At its upper end each link of a grapple swings on a 34.92 mm pin, and the boss for that bearing is yours.

It sits between the end of the cylinder's rod eye and a jaw plate, which are 31 mm apart. Both rub against it, greased. Inside goes our standard wrapped bronze bush, 35 × 39 × 30 mm long, with a grease hole at mid-length. Outside, a 10 mm link plate is welded on.

The link pulls with up to 40 kN. The joint works in mud and is greased daily through an M8 x 1 nipple on the boss. The bush must be replaceable with a press. Each grapple has two, which makes 600 a year.

A plain turned ring does this job. It is 30 mm long, the full length of the bush, which leaves 0.5 mm of float on each side.

With 52 mm outside and a 39 mm seat the wall is 6.5 mm. The pull spreads over two walls: 40,000 N / (2 × 6.5 × 30 mm²) = 103 MPa on average, which S355 carries. S355 also takes the seam to the link plate well.

The seat runs right through, so a worn bush can be pressed out from either side, and a 0.5 mm lead-in at each mouth starts the new one. The seam will pull the ring out of round, so the seat is bored to size after welding. One radial M8 hole at mid-length carries the nipple and meets the bush's grease hole.

CAD program (CadQuery, mm):

```python
"""Link boss."""

import cadquery as cq

LEAD_IN = 0.5
BUSH_D = 39
BUSH_L = 30
EYE_D = 52
NIPPLE_THREAD = 8

# a seat right through the boss, with a lead-in at both mouths
tube = (
    cq.Workplane("XY")
    .cylinder(BUSH_L, EYE_D / 2)
    .faces(">Z")
    .workplane()
    .hole(BUSH_D)
    .faces("|Z")
    .edges()
    .chamfer(LEAD_IN)
)

nipple = cq.Workplane("YZ").circle(NIPPLE_THREAD / 2).extrude(EYE_D)

result = tube.cut(nipple)
```
